After every flight the user of a small camera drone takes its cell out through the belly. This part closes that opening. Datum: belly face z = 0, z into the body, y toward the tail, mm.

- Opening: 18.3 wide, y = −25.2 to 45.4. The floor at its front and rear edges is 1.0 thick.
- Cell: 17 wide, y = −21.5 to 30.5 with its protection board, underside z = 1.7. Foam presses it down on this part.
- End walls of the cell's bay: y = −23.1 to −22.1 and 31.1 to 32.1, down to z = 1.05. The rear one has two notches, 5.5 to 8.9 each side of the middle and up to z = 6.8, for rails and leads.
- Heat: the cell sheds about 1 W in hover and needs air.
- Plug pair behind the cell: y = 34.5 to 40.5, up to z = 5.5. Leads cross behind it at z = 11.3 and above.
- Opens with a fingernail and no tool, and stays captive to nothing.
- Nothing may stand below z = 0, since the craft lands on its belly.
- Dry use, 0 to 40 °C. 200,000 a year.

One ABS moulding does it all: plate, hook and spring. The plate is 1.0 mm thick and 18.0 × 70.3 mm, which leaves 0.15 mm all round. Two rails 0.7 mm high stiffen it and hold the cell at z = 1.7, clear of eight cross slots that let its heat out.

In front, a hook 8 mm wide reaches almost 2 mm over the floor's edge. Behind, there is little length left after the plug pair, so the spring stands upright as a loop 11 mm tall. Its free leg is 1.25 mm thick and carries a barb that reaches 0.7 mm over the rear edge. Even if only that leg bent, the strain would be 1.5 × 1.25 × 0.7/8.65² = 1.8 %, and the other leg shares it. The 1.15 mm gap in the loop stops the leg soon after the barb is free. A 1 mm gap behind it takes the fingernail.

The mould rises past the plate's edges under hook and barb, and into the loop, so it needs no side core.

The part in build123d (millimetres):

```python
"""Battery door."""

import math
from functools import cache
from build123d import *

WALL = 1.0
INNER_DRAFT = 0.6
SLIP = 0.1
CELL_Y = 3.5
CELL_END = (2, 4.5)
BAY_W = 18.2
BAY_L = 53
DOOR_Y, DOOR_T, DOOR_GAP, DOOR_SLOTS, DOOR_PITCH = (-25.2, 45.4), 1.0, 0.15, 8, 6.5
RAIL_X, RAIL_W, RAIL_H = 7, 1.8, 0.7  # two rails stiffen the door and keep the cell back from its slots
CATCH_W, CATCH_TOP, CATCH_T, CATCH_GAP, NAIL_GAP, BARB, HOOK_W, HOOK_L = 10, 11, 1.25, 1.15, 1.0, 0.7, 8, 2
FAR = 45


def tan(angle):
    return math.tan(math.radians(angle))


def drafted(outline, wide, narrow, angle=INNER_DRAFT):
    """The outline, true to size at height wide, drawn in toward height narrow."""
    way = Vector(0, 0, math.copysign(1, narrow - wide))
    with BuildPart() as prism:
        extrude(Pos(0, 0, wide) * outline, amount=abs(narrow - wide), dir=way)
    walls = lambda solid: [face for face in solid.faces() if abs(face.normal_at().Z) < 0.5]
    return Part([solid.draft(walls(solid), Plane((0, 0, wide), z_dir=way), angle) for solid in prism.solids()])


def rib(at, size, root, tip, turn=0):
    """A drafted rib or pocket, of that size at its tip."""
    grow = 2 * abs(tip - root) * tan(INNER_DRAFT)
    with BuildSketch() as foot:
        with Locations(at):
            Rectangle(size[0] + grow, size[1] + grow, rotation=turn)
    return drafted(foot.sketch, root, tip)


BAY_Y = CELL_Y + CELL_END[0] / 2
CELL_Z = DOOR_T + RAIL_H
DOOR_FRONT, DOOR_REAR = DOOR_Y[0] + DOOR_GAP, DOOR_Y[1] - DOOR_GAP
CATCH_Y = DOOR_Y[1] - NAIL_GAP - CATCH_T - CATCH_GAP / 2  # middle of the loop


@cache
def catch_loop(grow):
    """Side view of the door's sprung loop: its outside, or with no grow the gap in it."""
    lean, top = CATCH_TOP * tan(INNER_DRAFT), CATCH_TOP - CATCH_T + grow
    half = CATCH_GAP / 2 + grow
    with BuildSketch(Plane.YZ) as loop:
        Polygon((CATCH_Y - half, 0), (CATCH_Y + half, 0), (CATCH_Y + half - lean, top), (CATCH_Y - half + lean, top), align=None)
        fillet(loop.vertices().group_by(Axis.Y)[-1], half - lean - 0.05)
    return loop.sketch


@cache
def make_battery_door():
    """Hooks over the floor in front; behind, a sprung loop snaps over it until a fingernail presses the loop."""
    with BuildPart() as door:
        with BuildSketch():
            with Locations((0, sum(DOOR_Y) / 2)):
                RectangleRounded(BAY_W + 0.1 - 2 * DOOR_GAP, DOOR_REAR - DOOR_FRONT, 0.6)
            with Locations((0, CELL_Y)), GridLocations(0, DOOR_PITCH, 1, DOOR_SLOTS):
                SlotOverall(11.5, 3, mode=Mode.SUBTRACT)
            with Locations((0, CATCH_Y - CATCH_GAP / 2)):
                Rectangle(CATCH_W + 2 * WALL, 10, align=(Align.CENTER, Align.MIN), mode=Mode.SUBTRACT)
        extrude(amount=DOOR_T)
        start, end = BAY_Y - BAY_L / 2 + 0.5, DOOR_REAR - 1
        for side in (1, -1):
            add(rib((side * (RAIL_X + 0.1), (start + end) / 2), (RAIL_W, end - start), DOOR_T, CELL_Z))
        with BuildSketch(Plane.YZ):
            Polygon((DOOR_FRONT, DOOR_T), (DOOR_FRONT + 1.4, DOOR_T), (DOOR_FRONT + 1, WALL + 1.2), (DOOR_FRONT - HOOK_L, WALL + 1.2),
                    (DOOR_FRONT - HOOK_L, WALL + 0.3), (DOOR_FRONT, WALL + SLIP), align=None)
        extrude(amount=HOOK_W / 2, both=True)
        with BuildPart() as catch:
            extrude(catch_loop(CATCH_T), amount=CATCH_W / 2, both=True)
            with BuildSketch(Plane.YZ):
                leg, tip, under = DOOR_Y[1] - NAIL_GAP - 0.3, DOOR_Y[1] + BARB, WALL + SLIP
                Polygon((leg, under), (tip, under), (tip, under + 0.4), (leg, under + 3), align=None)
            extrude(amount=CATCH_W / 2, both=True)
            extrude(catch_loop(0), amount=CATCH_W, both=True, mode=Mode.SUBTRACT)
            with BuildSketch(Plane.XZ):
                lean = CATCH_TOP * tan(INNER_DRAFT)
                Polygon((-CATCH_W / 2, 0), (CATCH_W / 2, 0), (CATCH_W / 2 - lean, CATCH_TOP + 0.1), (lean - CATCH_W / 2, CATCH_TOP + 0.1), align=None)
            extrude(amount=2 * FAR, both=True, mode=Mode.INTERSECT)
    return door.part


result = make_battery_door()
```
